If something fails behind the inlet of a 550 W server supply, this part must cut the live conductor, even with 1500 A flowing. In normal use it carries up to 7.1 A and the inrush at switch-on, and mains reaches 240 V. The board offers two 1.1 mm holes, 6.5 mm apart along the unit; a film wall stands 7 mm to the side of the front hole, and an earthed steel cover lies 29.6 mm above the board. It is soldered in and never changed in service.

Glass fuses break too little current, so this is a ceramic 5 x 20 cartridge, T10A H, rated to break 1500 A. Ten amperes leave margin over the steady 7.1, and the slow type rides through the inrush.

Lying down, the 23 mm sleeved body would need holes more than 23 mm apart. Upright it fits the pair at 6.5 mm: one 0.8 mm lead goes straight down, and the other comes off the top, crosses over and returns to the second hole.

With its shrink sleeve the body is 6.2 mm in diameter, so it stays 3.9 mm from the film wall, and the returning lead passes 3 mm from the sleeve. The loop tops out 25.5 mm above the board, 4.1 mm under the cover. The sleeve also insulates the end caps, both of which are at mains voltage.

CAD program (CadQuery, mm):

```python
"""Fuse. A 5 x 20 cartridge with leads, upright in a shrink sleeve."""

import cadquery as cq

BOARD_T = 1.6
LEAD_L = BOARD_T + 1.2

d, leads = 0.8, {1: (0, 0), 2: (0, 6.5)}

fuse = cq.Workplane("XY").circle(3.1).extrude(23).edges("%CIRCLE").fillet(0.8)
pins = (
    cq.Workplane("XY", origin=(0, 0, -LEAD_L))
    .pushPoints(list(leads.values()))
    .circle(d / 2)
    .extrude(LEAD_L + 24.5)
)
bridge = cq.Workplane("XY", origin=(0, -d, 24)).box(
    1.5, leads[2][1] + 2 * d, 1.5, centered=(True, False, False)
)

result = fuse.union(pins).union(bridge)
```
